Weather cap for a satellite receiver at the top of a drone's mast. Datum: the centre of the metal disc's flat top, z up.

- The disc is 26 mm across, and its edge is upright for 0.8 mm below the top. The cap is bonded to it.
- The receiver, 12 x 16 mm with 3 mm corners, stands in the middle up to z=2 and must not be touched.
- Satellite signals must pass from above and from the sides.
- Water must neither enter nor stand at the joint.
- Sun and rain at flying speed; no other load.
- 200 a year.

Signals must pass, so it has to be plastic, and at 200 a year so small a cap does not repay a mould. It is printed in PA12 powder. Printed nylon can be porous, so a paint without metal seals it.

The roof and the skirt are 0.8 mm thick. The room inside is 19 mm across and 2.2 mm high, which clears the receiver's corners and leaves 0.2 mm above it. Between that room and the disc's edge a flat ring about 3.5 mm wide takes the glue all round.

The skirt, 28 mm outside and 26.4 mm inside, hangs 0.6 mm over the disc's edge. It centres the cap while the glue sets, and rain drips from it below the seam. Glue must also fill the 0.2 mm gap between the skirt and the disc's edge, or the gap draws up water and holds it at the joint. From 1.4 mm up the outside slopes in to the roof at 3 mm, so water runs off.

The part in CadQuery (millimetres):

```python
"""Radome. Bonded all round on the disc; its skirt centres it, and drips clear of the seam."""

import cadquery as cq

DISC_D = 28
RADOME_H, RADOME_WALL, RADOME_ROOM, RADOME_EDGE, RADOME_SKIRT = 3, 0.8, 19, 1.4, 0.6        # DISC_D is the outside of the cap; the metal disc under it is 26 across

r, room, skirt, roof = DISC_D / 2, RADOME_ROOM / 2, DISC_D / 2 - RADOME_WALL, RADOME_H - RADOME_WALL

result = (
    cq.Workplane("XZ")
    .polyline([
        (0, roof), (room, roof), (room, 0), (skirt, 0), (skirt, -RADOME_SKIRT),
        (r, -RADOME_SKIRT), (r, RADOME_EDGE), (room + RADOME_WALL, RADOME_H), (0, RADOME_H),
    ])
    .close()
    .revolve(360, (0, 0), (0, 1))
)
```
